- One of the fixed pivots on which a centrifuge's plate holder swings through 90° and back each run.
- All distances run from the inner face of the rotor arm.
- Arm: aluminium, with a 10 mm H6 through hole, its mouth chamfered 0.5 mm. The hole is about 15 mm long on its shorter side, with free space beyond.
- Holder: its cheek starts 1.5 mm from the arm. A greased, hard-coated groove 9.47 mm wide ends 8.0 mm from the arm. The holder needs 0.3 to 0.5 mm of total end play between two pins.
- Load: 3.6 kN across the pin at top speed, 5.2 kN at overspeed. The cheek then leans inward by an estimated 1.4°.
- Spinning also throws the pin outward through the arm, with about 8 N per gram.
- Water, ethanol, 121 °C steam.
- Yearly need: 1,600.

Because spinning throws the pin outward, it goes in from the inside and stops on a 13 mm collar, 1 mm thick. The load seats it.

I turn it from 17-4PH bar, harden it and form-grind the fits. The journal is 9.42 mm across, 0.05 under the groove. Its tip stands 7.8 mm from the arm, 0.2 short of the groove's floor, which gives 0.4 mm of end play for the pair. With 3.6 kN at the very tip, bending where the shank meets its hole is about 304 MPa, near a quarter of yield. Fillets of 0.5 mm ease both sides of the collar.

A straight journal would bear on one edge once the cheek leans. The journal therefore falls away on a 320 mm radius, whose slope reaches 1.4° at the tip. The 16 mm shank is 0.015 mm oversize only in its middle and eases to 10 mm toward both ends, where the load bears hardest.

CAD program (build123d, mm):

```python
"""Pivot pin. Shoulder at z = 0, collar and journal below it."""

from math import sqrt
from build123d import *

EDGE_BREAK = 0.3
PIN_HOLE = 10
SHANK_D, SHANK_L = PIN_HOLE + 0.015, 16        # light press fit, ground to IT4 and sealed with retaining compound
FIT_FROM, FIT_TO = 5, 10                       # the shank eases to the hole's size toward both ends, where it bears hardest
LEAD_L, LEAD_DROP = 1, 0.5
COLLAR_D, COLLAR_T, COLLAR_R = 13, 1, 0.5      # spinning seats it on the arm; ground fillets on both sides
JOURNAL_D, PIN_REACH = 9.42, 7.8               # h6; runs greased in the cheek's groove, with room for its hard coat
CROWN_R = 320                                  # falls toward the tip, to suit the cheek's lean at speed

hole, fit, collar = PIN_HOLE / 2, SHANK_D / 2, COLLAR_D / 2
root, tip = ((JOURNAL_D / 2 - CROWN_R + sqrt(CROWN_R**2 - z**2), -z) for z in (COLLAR_T, PIN_REACH))
with BuildPart() as pin:
    with BuildSketch(Plane.XZ) as half:
        with BuildLine():
            Polyline(tip, (0, -PIN_REACH), (0, SHANK_L), (hole - LEAD_DROP, SHANK_L), (hole, SHANK_L - LEAD_L),
                     (fit, FIT_TO), (fit, FIT_FROM), (hole, 0), (collar, 0), (collar, -COLLAR_T), root)
            RadiusArc(root, tip, CROWN_R)
        make_face()
        fillet([half.vertices().sort_by_distance(corner)[0] for corner in ((hole, 0), root, tip)], COLLAR_R)
        chamfer(half.vertices().sort_by_distance((collar, -COLLAR_T))[0], EDGE_BREAK)
    revolve(axis=Axis.Z)

result = pin.part
```
